A regulator's bonnet is pulled down on its diaphragm by this nut. Heights are in mm from a 49 wide shoulder on the body.
- Body: M50 × 1 male thread from 2 to 8, then a 48.6 wide lip up to 13.5.
- Bonnet: flange 48.8 wide, its upper face at 32.5; above that 46.8 wide up to 37.5, then a 39 neck.
- Clamping force 15 kN, at about 100 N m with grease.
- A hand knob above comes down to 39.7.
- The diaphragm's joint lies inside the lip; a notch through the lip at 9.5 leads to it. Test helium has to reach that notch from outside.
- At most 65 wide. Undone with a spanner while the regulator stays in its line.
- Indoor air, -20 to 65 °C; 4,000 a year.

This nut is a long sleeve, because the thread is low on the body and the flange it pulls on is at 32.5. It is turned from hollow 303 bar, which saves most of the boring, and is passivated.

The thread is 7.5 long and engages about six turns. A relief above it, 50.3 wide, is the thinnest place: 15 kN on 252 mm² gives 59 MPa. The sleeve then runs at 48.95 past the flange to a lip 4.6 thick at its root and bored 47. The lip bears on a ring 0.9 wide, at about 110 MPa.

A 1 mm hole enters the relief at 9.5, level with the notch. The relief runs all round, so helium finds the notch wherever the nut stops.

The upper part is 57 wide with two flats 53.5 apart for the spanner. The top ends at 37.5, which leaves 2.2 under the knob.

The part in OpenSCAD (millimetres):

```openscad
// Ring nut. Heights are from its lower face, which sits 0.8 above the body's shoulder once the nut is tight.

$fn = 192;

eps = 0.01;
BREAK = 0.2;
LEAD = 0.7;
TAN30 = tan(30);
RING_M = 50;
RING_H = 36.7;
RING_D = 57;
RING_AF = 53.5;
BAND_D = 53.4;
BAND_H = 10;
SEAM_D = 50.4;
TEST_D = 1;
TEST_H = 8.7;
RING_THREAD_L = 7.5;
RING_RELIEF_D = 50.3;
RING_RELIEF_L = 2.5;
RING_CORE = 48.95;
RING_LIP = 5;
RING_BORE = 47;

lip = RING_H - RING_LIP;
relief_top = RING_THREAD_L + RING_RELIEF_L;

// Revolves an outline of [diameter, z] about Z.
module turn(outline) {
    rotate_extrude()
        polygon([for (p = outline) [p[0] / 2, p[1]]]);
}

module ring() {
    difference() {
        intersection() {
            turn([
                [RING_M + 2 * BREAK, 0],
                [BAND_D - 2 * LEAD, 0],
                [BAND_D, LEAD],
                [BAND_D, BAND_H],
                [RING_D, BAND_H + (RING_D - BAND_D) / 2],
                [RING_D, RING_H - LEAD],
                [RING_D - 2 * LEAD, RING_H],
                [SEAM_D, RING_H],
                [RING_BORE, RING_H - (SEAM_D - RING_BORE) / 2 * TAN30],
                [RING_BORE, lip],
                [RING_CORE, lip],
                [RING_CORE, relief_top],
                [RING_RELIEF_D, relief_top],
                [RING_RELIEF_D, RING_THREAD_L],
                [RING_M, RING_THREAD_L],
                [RING_M, BREAK]
            ]);

            // wrench flats
            translate([-RING_AF / 2, -RING_D, -eps])
                cube([RING_AF, 2 * RING_D, RING_H + 2 * eps]);
        }

        // helium test of the diaphragm's joint
        translate([BAND_D / 2 + eps, 0, TEST_H])
            rotate([0, -90, 0])
                cylinder(d = TEST_D, h = BAND_D / 4 + eps);
    }
}

ring();
```
